A bath plug latches shut at one push and springs open at the next. This part carries the plug's cap and slides in a greased housing. Heights are from the housing's base, plug open.

- Housing: 13 mm bore from 6 to 51.5, floor at 5.
- Cap: tapped M8, 11 mm deep; its boss seats at 61.5. It is screwed on by hand, with up to 3 Nm.
- Travel: 10 mm down, latched at 8 mm.
- A fixed 3 mm cross pin at 31.5 is to stop the rise and the turning.
- Spring: 11 mm outside, on the housing's floor, 22.5 mm long when open; 9 to 21 N.
- Latch: a hook's 1 mm wire tip at 30, square to the pin. It swings 2.3 mm each way and is sprung inward, reaching from 4.4 to 3.65 mm off the axis.
- Pushes land up to 28 mm off centre.
- 50,000 a year.

The part is turned from free-cutting brass C360, then milled. It is 12.92 mm across, and its skirt reaches down round the spring, in a pocket 11 mm deep. That puts 35 mm in the bore when open, so an off-centre push jams only above a friction of 35 / (2 x 28) = 0.6.

The hook runs in a heart-shaped track 1.2 mm wide. The first push takes it up one lane and over a lobe. On release it drops into a notch and holds the plug at 8 mm. The second push lifts it over the other lobe into the return lane. Each of the four legs is 0.25 mm deeper than the last, so the hook can't go back; the return lane's floor then climbs to the first level.

A through keyway, 3.1 x 13.5 mm, takes the pin. Its lower end is the stop, and it leaves 0.5 mm spare at full travel. An M8 stud with a relief carries the cap.

The model, in FreeCAD:

```python
"""Plunger, drawn from the lower end of its skirt, which is 16.5 above the housing's base when the plug is open.

BODY_Z, CAP_Z and HUB_Z are heights in the whole product, where the housing's base is at HUB_Z.
"""

import FreeCAD as App
import Part
from FreeCAD import Vector

BODY_Z = 65
WEB_T = 10
CAP_Z = 145.5
BOSS_H = 9
STROKE, LIFT = 10, 8
HUB_Z = BODY_Z + WEB_T
FLOOR = 5
STUD_D = 8
STUD_PITCH = 1.25
STEM_L = 8.5
SPRING_L = 22.5
PLUNGER_R, PLUNGER_Z, POCKET_D = 12.92 / 2, FLOOR + STROKE + 1.5, 11.3  # its skirt reaches down round the spring: 35 of guide when open
PLUNGER_L, POCKET_L = CAP_Z - BOSS_H - HUB_Z - PLUNGER_Z, FLOOR + SPRING_L - PLUNGER_Z
PIN_D = 3
PIN_Z = 31.5
KEYWAY_W, KEYWAY_L = PIN_D + 0.1, STROKE + PIN_D + 0.5
KEYWAY_Z = PIN_Z - PLUNGER_Z + (KEYWAY_L - PIN_D) / 2
TIP_Z = 30
TRACK_W, TRACK_FLOOR, TRACK_STEP, LANE = 1.2, 4.4, 0.25, 2.2
LATCH, NOTCH, RELEASE, RAMP_FOOT, RAMP_TOP = (-1.6, 9.3), (0, LIFT + 0.1), (0.25, 9), (LANE, 7), (LANE, 3.3)
TRACK = [
    [RAMP_TOP, (LANE, 2.8), (0, 0), (0, -0.5), (0, 2), (-LANE, 5), (-LANE, 8.6), LATCH],  # home, and up on the first push
    [(-1, 8.85), (-1, STROKE + 0.4), (-1, STROKE), LATCH, NOTCH],  # over the first lobe
    [(-0.2, 8.25), NOTCH, (0, 8.7), RELEASE],  # shut, and up on the second push
    [(1.4, 7.85), (1.4, STROKE + 0.4), RELEASE, RAMP_FOOT],  # over the second lobe; the floor then climbs back to the first leg
]


def stud(length):
    """An M8 stud along +z, with a relief at its shoulder and a chamfered tip."""
    r, lead = STUD_D / 2, 0.7 * STUD_PITCH
    profile = [(0, 0), (r - lead, 0), (r - lead, 2), (r, 2), (r, length - lead), (r - lead, length), (0, length), (0, 0)]
    face = Part.Face(Part.makePolygon([Vector(x, 0, z) for x, z in profile]))
    return face.revolve(Vector(0, 0, 0), Vector(0, 0, 1), 360)


def slot(a, b, width, depth):
    """A round-ended bar with its end centres at a and b, extruded by the vector depth."""
    along = (b - a).normalize() * (width / 2)
    side = along.cross(Vector(depth).normalize())
    edges = [
        Part.LineSegment(a + side, b + side).toShape(),
        Part.Arc(b + side, b + along, b - side).toShape(),
        Part.LineSegment(b - side, a - side).toShape(),
        Part.Arc(a - side, a - along, a + side).toShape(),
    ]
    return Part.Face(Part.Wire(edges)).extrude(depth)


def track_leg(points, y, z, width=TRACK_W):
    centres = [Vector(px, y, z + pz) for px, pz in points]
    slots = [slot(a, b, width, Vector(0, -PLUNGER_R, 0)) for a, b in zip(centres, centres[1:])]
    return slots[0].multiFuse(slots[1:]).removeSplitter()


start, deepest = TIP_Z - PLUNGER_Z, TRACK_FLOOR - (len(TRACK) - 1) * TRACK_STEP
foot, top = (start + v - 0.5 for _, v in (RAMP_FOOT, RAMP_TOP))

plunger = Part.makeCylinder(PLUNGER_R, PLUNGER_L)
plunger = plunger.makeChamfer(0.3, [e for e in plunger.Edges if isinstance(e.Curve, Part.Circle)])
plunger = plunger.fuse(stud(STEM_L).translated(Vector(0, 0, PLUNGER_L)))
plunger = plunger.cut(Part.makeCylinder(POCKET_D / 2, POCKET_L)).removeSplitter()

for k, points in enumerate(TRACK):
    leg = track_leg(points, -(TRACK_FLOOR - k * TRACK_STEP), start)
    plunger = plunger.cut(leg).removeSplitter()

# return lane
profile = [
    (-PLUNGER_R, top),
    (-TRACK_FLOOR, top),
    (-deepest, foot),
    (-deepest, foot + 0.5),
    (-PLUNGER_R, foot + 0.5),
    (-PLUNGER_R, top),
]
lane = Part.Face(Part.makePolygon([Vector(LANE - TRACK_W / 2, y, z) for y, z in profile]))
lane = lane.extrude(Vector(TRACK_W, 0, 0))

# for the guide pin
reach = (KEYWAY_L - KEYWAY_W) / 2
keyway = slot(
    Vector(-PLUNGER_R, 0, KEYWAY_Z - reach),
    Vector(-PLUNGER_R, 0, KEYWAY_Z + reach),
    KEYWAY_W,
    Vector(2 * PLUNGER_R, 0, 0),
)

result = plunger.cut(lane).cut(keyway).removeSplitter()
Part.show(result)
```
